Four upright motors of a 45 g toy drone stand in round pods at the corners of a 43 mm square, and one part must close all four pods and keep the motors in when the craft falls 1 m. Taking the pods' top faces as zero, each pod is 8.8 mm across, its 7 mm motor can rises to 4.6 mm with a nose 2.5 mm across and 0.5 mm high, a 1 mm shaft goes on upward, and the 35 mm propeller turns above it, its hub from 6.0 mm up and its blades, which dip lowest outside the pod's width, from 5.6 mm up. Each pod has two lugs, on the sides square to the square's diagonal, 2.2 mm wide, standing out 0.45 mm, with their undersides at 1.2 mm below zero; the motors need cooling air, the part is fitted by hand from above without tools, and 200,000 are made a year.

Four loose caps would mean four parts to handle, so I join them with a hoop 70 mm outside, 1.2 mm thick and 2.6 mm high, which stays well below the blades. Nylon, injection moulded, suits both falls and latches that must spring.

Each cap is 8.8 mm across with walls of about 0.8 mm. Its 0.7 mm roof lies 0.2 mm above the motor, so the can is kept in without being squeezed, and the cap ends at 5.5 mm, 0.5 mm under the propeller's hub, so it stays clear even when it lifts by the latches' play. A 3.2 mm hole clears the motor's nose. Eight notches, 1.3 mm wide, cut through the roof's edge and let air reach the can's upper end.

Two loops on each cap, 4.4 mm wide and 0.75 mm thick, ride over the lugs and catch by 0.35 mm with 0.15 mm of play. Their windows are open toward the root, so the mould's cavity can reach in and no slide is needed.

The part in CadQuery (millimetres):

```python
"""Hoop. It lies as in the craft: the pods' top faces, the brief's zero, are at z = POD_TOP, 32.4 mm."""

from math import cos, radians, tan
import cadquery as cq

DRAFT = 0.5
LEAN = tan(radians(DRAFT))
LOOP_T = 1
LOOP_GAP = 0.1
LOOP_W = 4.4
LOOP_WINDOW = 2.4
LATCH_PLAY = 0.15
ROTOR_PITCH = 43
POD_R = ROTOR_PITCH / 2 / cos(radians(45))
DIAGONALS = (-45, 45, 135, 225)
POD_D = 8.8
POD_TOP = 32.4
POD_LUG_Z = 31.2
VENT_STEP = 42
HOOP_D, HOOP_T, HOOP_H = 70, 1.2, 2.6
CAP_TOP = 37.9
CAP_ROOF = 0.7
CAP_HOLE_D = 3.2
CAP_NOTCH_W, CAP_NOTCH_Z, CAP_NOTCH_R = 1.3, 35.9, 3
CAP_LOOP_DROP, CAP_LOOP_RISE, CAP_LOOP_T = 2.8, 1.6, 0.75
ROTOR_MOTOR = (7, 16, 1, 5, 2.5)
VENT_ANGLES = [VENT_STEP * (k + 0.5) for k in range(-4, 4)]


def turned(profile, arc=360):
    """A profile of (radius, height) revolved about Z; a part of a turn lies evenly about +X."""
    body = cq.Workplane("XZ").polyline(profile).close().revolve(arc, (0, 0), (0, 1))
    return body.rotate((0, 0, 0), (0, 0, 1), -arc / 2) if arc < 360 else body


def loop_window(catch, root, depth):
    """The opening of a loop, as seen from outside, with the seam at y = 0."""
    half = LOOP_WINDOW / 2
    return (
        cq.Workplane("YZ")
        .polyline([(-half, catch), (half, catch), (half + 0.06, root), (-half - 0.06, root)])
        .close()
        .extrude(depth)
    )


def loop_front(root, catch, end, depth):
    """The U of a loop, drafted both ways from the seam."""
    half = LOOP_W / 2
    return (
        cq.Workplane("YZ")
        .polyline([(-half + 0.04, end), (half - 0.04, end), (half, 0), (half - 0.04, root), (-half + 0.04, root), (-half, 0)])
        .close()
        .extrude(depth)
        .edges("|X")
        .edges(">Z" if end > 0 else "<Z")
        .fillet(0.9)
        .cut(loop_window(catch, root, depth))
    )


def loop_side(face, way, root, end, thick=LOOP_T):
    """The section of a loop outside the face x = face, which looks along way."""
    inner, outer, up = LOOP_GAP, LOOP_GAP + thick, 1 if end > 0 else -1
    corners = [(-0.3, root), (0.2, root), (outer - 0.02, root / 2), (outer, 0), (outer - 0.03, end), (inner + 0.25, end), (inner + 0.03, end - up * 0.3), (inner, 0), (-0.3, 0)]
    return [(face + way * x, z) for x, z in corners]


def vent_cutter(width, top, depth, start=0.0):
    """A round-topped slot that is open below, cut along +X from start; it widens downward by the draft."""
    straight = top - width / 2
    foot = width / 2 + straight * LEAN
    return (
        cq.Workplane("YZ", origin=(start, 0, 0))
        .moveTo(-width / 2, straight)
        .lineTo(-foot, 0)
        .lineTo(foot, 0)
        .lineTo(width / 2, straight)
        .threePointArc((0, top), (-width / 2, straight))
        .close()
        .extrude(depth)
    )


def cap_room():
    r = ROTOR_MOTOR[0] / 2
    return turned([(0, POD_TOP), (r + 0.2, POD_TOP), (r + 0.06, POD_TOP + 0.3), (r + 0.02, CAP_TOP - CAP_ROOF), (0, CAP_TOP - CAP_ROOF)])


def cap():
    r = POD_D / 2
    body = (
        turned([(CAP_HOLE_D / 2, POD_TOP), (r, POD_TOP), (r - (CAP_TOP - POD_TOP) * LEAN, CAP_TOP), (CAP_HOLE_D / 2, CAP_TOP)])
        .faces(">Z")
        .edges(cq.selectors.RadiusNthSelector(-1))
        .fillet(0.6)
    )
    notch = (
        vent_cutter(CAP_NOTCH_W, CAP_TOP + 0.5 - CAP_NOTCH_Z, 2, -1.5)
        .rotate((0, 0, 0), (1, 0, 0), 180)
        .translate((CAP_NOTCH_R + 1.5, 0, CAP_TOP + 0.5))
    )
    for a in VENT_ANGLES:
        body = body.cut(notch.rotate((0, 0, 0), (0, 0, 1), a))
    latch = (
        turned(loop_side(r, 1, CAP_LOOP_RISE, -CAP_LOOP_DROP, CAP_LOOP_T), 90)
        .intersect(loop_front(CAP_LOOP_RISE, POD_LUG_Z - POD_TOP - LATCH_PLAY, -CAP_LOOP_DROP, POD_D))
        .translate((0, 0, POD_TOP))
    )
    for a in (90, 270):
        body = body.union(latch.rotate((0, 0, 0), (0, 0, 1), a))
    return body


r = HOOP_D / 2
middle = r - HOOP_T / 2
foot = (HOOP_T + 0.03) / 2
crest = foot - HOOP_H * tan(radians(1.2 * DRAFT))
hoop = (
    turned([(middle - foot, POD_TOP), (middle + foot, POD_TOP), (middle + crest, POD_TOP + HOOP_H), (middle - crest, POD_TOP + HOOP_H)])
    .faces(">Z")
    .edges()
    .fillet(0.25)
)
pod_cap = cap().translate((POD_R, 0, 0))
pod_room = cap_room().translate((POD_R, 0, 0))
for a in DIAGONALS:
    hoop = hoop.union(pod_cap.rotate((0, 0, 0), (0, 0, 1), a))
    hoop = hoop.cut(pod_room.rotate((0, 0, 0), (0, 0, 1), a))

result = hoop
```
